- Back and sides of the electrical cabinet on a pump cart; 150 a year.
- Datum: cart's centre line, deck top, back wall plane.
- Deck nuts: M4, 15 left and 122 right, 12 behind. A pump hood screws on above them, its underside 284.5 up.
- Front cover: fits over sides 352 apart, from 122.5 left; M4 screws 83 forward, 75 and 250 up.
- Starter box, 0.95 kg: M4 at 120 x 90 spacing, centred 20 left, 190 up.
- Back wall passages (right, up): hose 32 mm at 120, 55; M16 gland at 85, 231; aerial lead, in a bush for a 6 mm hole, at 122, 249.
- Left wall: G1/2 inlet 56 forward, 33 up; M16 gland 32 forward, 237 up.
- Four earth leads, each on its own M4 stud.
- Spray.

The loads are small, so this is one piece of 1.5 mm DC01 sheet, laser cut, brushed and folded. At 150 a year that needs no tool.

The sides fold forward 93 mm from the back wall, far enough to carry the cover's clinch nuts at 83 mm. Front and roof stay open; that gives free access for wiring until the cover goes on.

Top and bottom flanges fold backward, 22 mm from the wall's plane. The lower one is screwed to the deck and the upper one carries clinch nuts for the hood. Facing backward, they leave the inside clear and their screws can be reached from the pump's side. The flanges are narrower than the wall, and the sides stop 4.5 mm short of them, so no bend runs into another.

All holes are cut in the flat. The earth studs stand in a column 170 mm right of centre, 35 mm apart, on metal kept bare of the powder coat. Spray rusts bare DC01, and a rusted joint no longer earths reliably, so each one is sealed with lacquer once its nut is tight.

CAD program (FreeCAD, mm):

```python
"""Cabinet, in the cart's frame: x = 0 is the centre line and +x is right; z = 0 is the floor, with the deck top at z = 135; the back wall's plane is y = -320, and forward is -y."""

import math

import FreeCAD as App
import Part
from FreeCAD import Vector

DECK_Z = 135
PORT_D = 21
CAB_X = (-124, 231)
CAB_BACK = -320
CAB_TOP = 421
SHEET = 1.5
BEND_R = 1.5
CAB_SIDE = 93
CAB_FLANGE = 22
CAB_FLANGE_X = (-105, 190)
CAB_SCREW_XS, CAB_SCREW_Y, CAB_SCREW_ZS = (-15, 122), -403, (210, 385)
INLET_AT, GLAND_AT, STARTER_AT, STARTER_HOLES = (-376, 168), (-352, 372), (-20, 325), [(x, z) for x in (-60, 60) for z in (-45, 45)]
CAB_WAYS = [(120, 190, 32), (85, 366, 16.5), (122, 384, 6)]  # hose and cable ways in the back wall
STUD_D = 4
EARTH_X, EARTH_ZS = 170, {"supply": 370, "hood": 335, "front": 300, "deck": 265}  # in the cabinet's back wall each earth lead has a stud of its own
CLEAR = {3: 3.4, 4: 4.5, 5: 5.5, 6: 6.6, 8: 9}
CLINCH = {3: (4.2, 6.3, 1.5), 4: (5.4, 7.9, 2)}  # self-clinching nuts: hole, head, height


def rod(d, a, b):
    """A cylinder from point a to point b."""
    way = Vector(*b) - Vector(*a)
    return Part.makeCylinder(d / 2, way.Length, Vector(*a), way)


def outline(corners):
    """A face through corners (point, radius); rounded corners are right angles, and the last corner is sharp."""
    edges = []
    start = corners[-1][0]
    for k, (p, r) in enumerate(corners):
        back = (corners[k - 1][0] - p).normalize()
        ahead = (corners[(k + 1) % len(corners)][0] - p).normalize()
        edges.append(Part.LineSegment(start, p + back * r).toShape())
        start = p + ahead * r
        if r:
            middle = p + (back + ahead) * (r * (1 - math.sqrt(0.5)))
            edges.append(Part.Arc(p + back * r, middle, start).toShape())
    return Part.Face(Part.Wire(edges))


def folded(path, way):
    """A U of sheet along an outer path of four points, extruded by way; the metal lies inside the U."""
    a, b, c, d = path
    across = (c - b).normalize() * SHEET
    along = (a - b).normalize() * SHEET
    outer = [(a, 0), (b, BEND_R + SHEET), (c, BEND_R + SHEET), (d, 0)]
    inner = [(d - across, 0), (c - across + along, BEND_R), (b + across + along, BEND_R), (a + across, 0)]
    return outline(outer + inner).extrude(way)


CAB_FEET = [(x, CAB_BACK + 12) for x in CAB_SCREW_XS]
CAB_WALL_X = (CAB_X[0] + SHEET, CAB_X[1] - SHEET)  # outer faces of the body's sides
CAB_WALL_Z = (DECK_Z + 2 * (SHEET + BEND_R), CAB_TOP - SHEET - 2 * (SHEET + BEND_R))
BACK_HOLES = CAB_WAYS + [(STARTER_AT[0] + x, STARTER_AT[1] + z, CLEAR[4]) for x, z in STARTER_HOLES] + [(EARTH_X, z, STUD_D) for z in EARTH_ZS.values()]
LEFT_HOLES = [(*INLET_AT, PORT_D + 0.5), (*GLAND_AT, 16.5)]

x0, x1 = CAB_WALL_X
front, top = CAB_BACK - CAB_SIDE, CAB_TOP - SHEET

body = folded(
    [Vector(x, y, CAB_WALL_Z[0]) for x, y in [(x1, front), (x1, CAB_BACK), (x0, CAB_BACK), (x0, front)]],
    Vector(0, 0, CAB_WALL_Z[1] - CAB_WALL_Z[0]),
)
flanges = folded(
    [Vector(CAB_FLANGE_X[0], y, z) for y, z in [(CAB_BACK + CAB_FLANGE, top), (CAB_BACK - SHEET, top), (CAB_BACK - SHEET, DECK_Z), (CAB_BACK + CAB_FLANGE, DECK_Z)]],
    Vector(CAB_FLANGE_X[1] - CAB_FLANGE_X[0], 0, 0),
)
cabinet = body.fuse(flanges).removeSplitter()

holes = []
for x, z, d in BACK_HOLES:
    holes.append(rod(d, (x, CAB_BACK, z), (x, CAB_BACK - SHEET, z)))
for y, z, d in LEFT_HOLES:
    holes.append(rod(d, (x0, y, z), (x0 + SHEET, y, z)))
for z in CAB_SCREW_ZS:
    holes.append(rod(CLINCH[4][0], (x0, CAB_SCREW_Y, z), (x1, CAB_SCREW_Y, z)))
for x, y in CAB_FEET:
    holes.append(rod(CLEAR[4], (x, y, DECK_Z), (x, y, DECK_Z + SHEET)))
    holes.append(rod(CLINCH[4][0], (x, y, top - SHEET), (x, y, top)))

result = cabinet.cut(holes)
Part.show(result)
```
